- Closes a robot's hollow lid from below and carries its hinges, gas struts and lock striker. 40 a year.
- Datum: middle of the lid's front edge; y rearward, z up from the skin's lower edge.
- Skin: formed ASA, 2.6 mm, 496 x 777 mm outside, corner radii 98 front and 72 rear. It heats in the sun.
- The parts below bear on the panel's underside at z 10, each by M5 screws from below: hinges at x ±162.5, y 705 and 753; struts at x ±203, y 551 and 587; striker at x ±14, y 117.
- One cable passes at x -55, y 725, through a 16 mm grommet.
- With the lid shut, the hinges fill x ±144 to ±169 as far back as y 773. The light strip's cable runs under the panel and out through the skin's rear rim at x -97, z 3.
- A rubber seal, 8 mm wide, presses up with 40 N a metre. It runs just inside the panel's front and side edges, and crosses ahead of the hinges at y 670 to 678.
- A push on the open lid loads each strut's pair of screws with about 150 N.

The skin is too soft to carry hinges, so this panel is the lid's structure. I take 2 mm 5052 sheet, laser cut and bent, with its underside at z 10. Ten holes of 6.4 mm take pressed-in M5 nuts, so every screw goes in from below and can be undone with the skin on.

Aluminium and ASA grow differently. Over 764 mm and 40 K the difference is about 764 x 40 x 0.000067 = 2 mm, 1 mm at each end. A rigid bond would buckle the skin. I leave 4 mm between the panel's flanges and the skin's rim for thick elastic beads.

Four flanges turn down to just above the skin's lower edge. They stiffen the sheet against the seal and give the beads a flat face 6.5 mm high below the bend. They stop short of the round corners, and the rear one also of the hinges and the strip's cable, so each is a plain straight bend: 597 mm along the sides, 280 at the front, 160 at the rear. Powder coat finishes it.

The model, in OpenSCAD:

```openscad
// Lid panel. Closes the lid from below; its four flanges are bonded into the skin's rim by thick beads, which let the skin grow in the sun.
// The origin lies 375 behind the lid's front edge and 735 below the skin's lower edge.

$fn = 96;
eps = 0.01;

LID_HALF = 248;
LID_FRONT = -375;
LID_REAR = 402;
LID_R = [98, 72];
LID_Z = 735;
LID_WALL = 2.6;
LID_PANEL_Z = 745;
LID_PANEL_T = 2;
LID_BEAD = [4, 6, 130];
HINGE_X = 150;
HINGE_T = 12;
HINGE_PLAY = 0.5;
LEAF_SCREWS = [330, 378];
STRUT_X = 197;
STRUT_Y = [-122, 194];
STRUT_PIN = [8, 8];
STRIKER_Y = -278;
LID_LOOP_AT = [-55, 350];
GROMMET_HOLE = 16;
BEND = 1.5;
CLINCH_HOLE = 6.4;
BOTH = [1, -1];

STRUT_LEG = STRUT_X - STRUT_PIN[1] / 2;  // outer face of the strut bracket's leg
STRUT_SCREWS = [for (s = BOTH) [STRUT_LEG + 10, s * 18]];
LID_STRUT_NUTS = [for (s = BOTH, p = STRUT_SCREWS) [s * p[0], STRUT_Y[1] + p[1]]];
STRIKER_SCREWS = [for (s = BOTH) [s * 14, STRIKER_Y + 20]];
LEAF_X = HINGE_X + HINGE_T + HINGE_PLAY;
LEAF_NUTS = [for (s = BOTH, y = LEAF_SCREWS) [s * LEAF_X, y]];
LID_NUTS = concat(LEAF_NUTS, LID_STRUT_NUTS, STRIKER_SCREWS);

t = LID_PANEL_T;
inside = LID_WALL + LID_BEAD[0];
top = LID_PANEL_Z + t;
flat = inside + t * (BEND + 1) + 1;
side_front = LID_FRONT + LID_R[0] + 5;
side_rear = LID_REAR - LID_R[1] - 5;

// The lid's outline, a wall of inset inside its rim.
module lid_plan(inset = 0) {
    hull()
        for (s = BOTH) {
            translate([s * (LID_HALF - LID_R[0]), LID_FRONT + LID_R[0]])
                circle(LID_R[0] - inset, $fn = 360);
            translate([s * (LID_HALF - LID_R[1]), LID_REAR - LID_R[1]])
                circle(LID_R[1] - inset, $fn = 360);
        }
}

// A rectangle between two opposite corners, its upper right corner rounded.
module rounded_corner(low, high, r) {
    hull() {
        translate(low) square([high[0] - low[0], high[1] - r - low[1]]);
        translate(low) square([high[0] - r - low[0], high[1] - low[1]]);
        translate([high[0] - r, high[1] - r]) circle(r);
    }
}

// The section of a bent sheet: down along the edge, and 12 inwards along the top.
module folded(edge) {
    difference() {
        rounded_corner([edge - 12, LID_Z + 0.5], [edge, top], t * BEND + t);
        rounded_corner([edge - 12 - eps, LID_Z + 0.5 - eps], [edge - t, LID_PANEL_Z], t * BEND);
    }
}

// A flange that faces +x, centred on y = 0.
module flange(edge, length) {
    rotate([90, 0, 0])
        linear_extrude(length, center = true)
            folded(edge);
}

module hole(d, at) {
    translate([at[0], at[1], LID_PANEL_Z - eps])
        cylinder(d = d, h = t + 2 * eps);
}

difference() {
    union() {
        translate([0, 0, LID_PANEL_Z])
            linear_extrude(t)
                lid_plan(flat);
        for (m = [0, 1])
            mirror([m, 0, 0])
                translate([0, (side_front + side_rear) / 2, 0])
                    flange(LID_HALF - inside, side_rear - side_front);
        rotate([0, 0, 90]) flange(LID_REAR - inside, 160);
        rotate([0, 0, -90]) flange(-LID_FRONT - inside, 280);
    }
    for (p = LID_NUTS) hole(CLINCH_HOLE, p);
    hole(GROMMET_HOLE, LID_LOOP_AT);
}
```
